Design the conductor that joins three 400 V coils at their star point. Each coil brings 1,443 A, or 24 kA for 2 s in a fault.

The datum is the middle coil's axis, with heights from the floor. That coil's foil is welded on from 365 to 1,055 mm, in a pocket 123.5 to 133.5 mm to the front and 61 mm wide.

Three conductors bolt on from behind, all with their front faces at 123.5 mm:
- the outer coils' leads, by M10 at 262 mm to each side, 1,112 and 1,138 mm up; allow 5 mm of error sideways and 2 mm in height
- the link to the neutral, by M10 at 177 and 203 mm to the right, 1,316 mm up; allow 5 mm in height and 2 mm sideways.

The yoke's face is at 106 mm and the clamp's at 145 mm. An earthed 44 mm pin crosses between them on the centre line, 1,187 mm up; keep 5.5 mm of air. Coil blocks reach 1,118 mm on both sides. Yearly need: 300.

All the joints and the foil's pocket share one plane, so this can be a flat plate with no bends. I laser-cut it from 10 mm copper, tin it by brush and coat it with epoxy after the foil is welded on. The joints' faces are masked from the epoxy, which would insulate them.

Every limb is 60 mm wide, which the pocket allows: 1,443 / 600 = 2.4 A/mm², and 40 A/mm² in a fault.

A straight trunk would run into the earthed pin. It therefore forks at 45° below it, and each branch passes the pin with 11.6 mm of air. The arms then run level with their lower edge at 1,141 mm, 23 mm over the coil blocks, and turn down at the ends to meet the outer leads. A riser at 190 mm to the right goes up between yoke and clamp to the link.

The slots are 20 x 14 mm for M10. They lie level at the outer joints, where the coils' error is mostly sideways, and stand upright at the link, where it is mostly in height.

The model, in FreeCAD:

```python
"""Star lead."""

import math
import FreeCAD as App
import Part
from FreeCAD import Vector

COIL_0 = 350
LEAD_W, LEAD_T, LEAD_0 = 60, 10, COIL_0 + 10
START_R = 123.5
LEAD_SLOT = (20, 14)
ARM_0 = 1095
JOINT_X = 262
JOINT_Z = 1125
LEAD_BOLT_PITCH = 26
STAR_FORK_Z, STAR_ARM_Z, STAR_BEND = 1097, 1171, 5  # the star lead forks round the tie pin, and passes over the blocks
STAR_X = 190
STAR_LAP_Z = (1298, 1336)
STAR_BOLT_Z = 1316
SIDES = (-1, 1)

STAR_BOLTS_X = [STAR_X + s * LEAD_BOLT_PITCH / 2 for s in SIDES]
JOINT_BOLTS = [(i * JOINT_X, JOINT_Z + s * LEAD_BOLT_PITCH / 2) for i in SIDES for s in SIDES]


def make_slot(length, width):
    """A slot cutter along x, through the lead's thickness."""
    r = width / 2
    a = length / 2 - r
    edges = [
        Part.LineSegment(Vector(-a, 0, -r), Vector(a, 0, -r)).toShape(),
        Part.Arc(Vector(a, 0, -r), Vector(a + r, 0, 0), Vector(a, 0, r)).toShape(),
        Part.LineSegment(Vector(a, 0, r), Vector(-a, 0, r)).toShape(),
        Part.Arc(Vector(-a, 0, r), Vector(-a - r, 0, 0), Vector(-a, 0, -r)).toShape(),
    ]
    slot = Part.Face(Part.Wire(edges)).extrude(Vector(0, -LEAD_T, 0))
    return slot.translated(Vector(0, -START_R, 0))


def edges_at(shape, corners):
    """The edges through the thickness at these (x, z) corners, on both sides of the middle."""
    return [
        e for e in shape.Edges
        if any(abs(abs(e.CenterOfMass.x) - x) < 0.01 and abs(e.CenterOfMass.z - z) < 0.01 for x, z in corners)
    ]


def make_star_lead():
    """The middle coil's inner lead. Its arms take the outer coils' leads, and a riser goes up between yoke and clamp to the star link"""
    half = LEAD_W / 2
    mitre = half * math.tan(math.pi / 8)
    bend_x = STAR_ARM_Z - STAR_FORK_Z

    # corners of one arm, inside and outside the bends
    inside = [
        (half, STAR_FORK_Z - mitre),
        (bend_x + mitre, STAR_ARM_Z - half),
        (JOINT_X - half, STAR_ARM_Z - half),
    ]
    outside = [(JOINT_X + half, STAR_ARM_Z + half), (bend_x - mitre, STAR_ARM_Z + half)]
    end = [(JOINT_X - half, ARM_0), (JOINT_X + half, ARM_0)]
    riser = [
        (STAR_X + half, STAR_ARM_Z + half),
        (STAR_X + half, STAR_LAP_Z[1]),
        (STAR_X - half, STAR_LAP_Z[1]),
        (STAR_X - half, STAR_ARM_Z + half),
    ]
    fork = (0, STAR_FORK_Z + half * math.sqrt(2))

    right = [(half, LEAD_0)] + inside + end + outside[:1] + riser + outside[1:]
    left = [(-x, z) for x, z in reversed([(half, LEAD_0)] + inside + end + outside)]
    points = [Vector(x, -START_R, z) for x, z in right + [fork] + left]
    lead = Part.Face(Part.makePolygon(points + points[:1])).extrude(Vector(0, -LEAD_T, 0))

    lead = lead.makeFillet(STAR_BEND, edges_at(lead, inside))
    lead = lead.makeFillet(STAR_BEND + LEAD_W, edges_at(lead, outside))

    slot = make_slot(*LEAD_SLOT)
    upright = slot.rotated(Vector(0, 0, 0), Vector(0, 1, 0), 90)
    slots = [slot.translated(Vector(x, 0, z)) for x, z in JOINT_BOLTS]
    slots += [upright.translated(Vector(x, 0, STAR_BOLT_Z)) for x in STAR_BOLTS_X]
    return lead.cut(slots)


result = make_star_lead()
Part.show(result)
```
